Where two links of a welding robot meet, a clamp ring lies in a gap between them. It needs a cover that keeps out splashed water, dust and spatter to IP54, and that a fitter can take off by hand to reach the clamp's screws. 4,500 are needed a year.

- Clamp ring: 148 mm across and 12 mm wide, edges chamfered 1.2 mm.
- Gap: 13 mm wide, with the ring in its middle. The links on both sides are 151 mm across.
- At some places one side of the gap turns against the cover at up to 120°/s. There the face is a smooth PTFE ring, 147 mm inside and 151 mm outside. It lies loose on a step of the link, and the cover must press it there.
- The cover may stand 2 mm above the links at most.
- It must stay on the clamp ring and not turn with the moving side.

The cover must grip one part and seal lightly against two others, one of them moving. An elastic ring does all of this without a fastening. EPDM stands water and weather, and compression moulding suits a plain ring at 4,500 a year.

It is moulded 146 mm inside and stretched onto the 148 mm clamp, by 1.4%. So small a stretch seats it, but grips weakly. While the neighbour turns, it is mainly the lip on the still side that holds the band: it presses as hard as the lip on the PTFE, and rubber grips metal much better. The wall is 2.3 mm, so it stands about 0.8 mm above the links.

The body is 11.4 mm wide and stays 0.8 mm clear of each face, so it can't drag. Only a thin lip at each edge touches. Across the lips the band measures 14 mm, and the 13 mm gap bends each in by 0.5 mm. They slope outward, so splashing water presses them onto the faces. Their tips land at a radius of about 74.4 mm, near the middle of the PTFE ring, and so keep it on its step.

Below the lips, the edges reach in over the clamp's chamfers, which keeps the band centred.

The part in CadQuery (millimetres):

```python
"""Large band. Drawn as moulded: it is stretched 2 mm on the diameter, and the faces bend its two lips in by 1 mm together.
That is three and five times the moulding's scatter. The lips point outward, so that water presses them on."""

import cadquery as cq

BAND_WALL = 2.3
BAND_ROOM = 1.5
BAND_SIDE_GAP = 0.8
BAND_STRETCH, BAND_SQUEEZE = 1, 0.5  # how far a band is drawn into its clamp, and each lip into its face

radius = 75.5  # housing
band = 13
clamp_r = radius - BAND_ROOM

half, tip = band / 2 - BAND_SIDE_GAP, band / 2 + BAND_SQUEEZE
side = [(0, half - 0.9), (-0.9, half), (0.4, tip), (1.05, tip - 0.65), (0.4, half), (BAND_WALL, half)]
points = [(clamp_r - BAND_STRETCH + out, z) for out, z in side]

result = (
    cq.Workplane("XZ")
    .polyline(points + [(r, -z) for r, z in points[::-1]])
    .close()
    .revolve(360, (0, 0, 0), (0, 1, 0))
    .edges(cq.selectors.RadiusNthSelector(-1))  # the two outer rims
    .fillet(0.6)
)
```
